Twenty of these are wanted, for a single home-built air mattress that floats on a lake. The mattress is made of separate inflated pillows, and this piece ties the long edge of one to the long edge of the next. It is used in pairs, one above the edges and one below, touching each other in the gap.

Measure from the centre of the line midway between the pillows. On either side lies a level PET film margin, 12 mm wide. Its border toward the air is 25 mm from that line over the middle 95 mm, and narrows straight to 16 mm at 119 mm from the centre each way. The drooping corners beyond are to be left alone. An edge that nothing holds bows upward by 16 mm; these must lie level.

The pillows lie flat to each other at rest and swing 30 degrees either way. Each pair carries 100 N across the line after a day's soaking, 300 N for moments. The film may not be pierced or heated.

A flat length of self-adhesive waterproof cloth tape does this job, cut with scissors. It bends freely with the waves, needs no hole, and goes on cold. Stuck down along almost the whole edge on both faces, the pair also keeps that edge from bowing up.

The outline follows the margins. It is 50 mm wide over the middle 95 mm, which is the full width of a stock roll, and tapers to 32 mm at the ends. The length is 2 x 119 = 238 mm, so it covers each margin up to the drooping corners and no further. Corners have a 3 mm radius so that they don't start to peel.

One tape of the pair takes 150 N at worst. It laps each margin by 12 x 238 = 2,856 mm², so the adhesive sees 53 kPa in shear, against roughly 300 kPa at which an acrylic one lets go in a short pull. The cloth is 0.5 mm thick.

CAD program (CadQuery, mm):

```python
"""Row tape."""

import cadquery as cq

PITCH_X = 270
CORNER_GAP = 2
CELL_L = PITCH_X - CORNER_GAP
MARGIN = 12
EAR_INSET = 15
AIR_X = CELL_L / 2 - EAR_INSET
DRAW = 12  # the air draws the middle length of a pillow's edge in this far
CREASE_AT = 0.4  # share of the way from the middle of a pillow's edge to its drooping corner: there the margin is creased, and the tape begins to taper
TAPE_W, TAPE_T = CORNER_GAP + 2 * (DRAW + MARGIN), 0.5
TAPE_END_W = CORNER_GAP + 2 * EAR_INSET
TAPE_CORNER_R = 3
ROW_TAPE_L = 2 * AIR_X


def tape_corners(length):
    """The corners of a length of tape, anticlockwise, along Y: as wide as the roll between the creases, and tapered from there."""
    edge = ((TAPE_END_W, -1), (TAPE_W, -CREASE_AT), (TAPE_W, CREASE_AT), (TAPE_END_W, 1))
    return [(side * width / 2, side * place * length / 2) for side in (1, -1) for width, place in edge]


tape = (
    cq.Workplane("XY")
    .polyline(tape_corners(ROW_TAPE_L))
    .close()
    .extrude(TAPE_T)
    .edges("|Z")
    .fillet(TAPE_CORNER_R)
)

result = tape
```
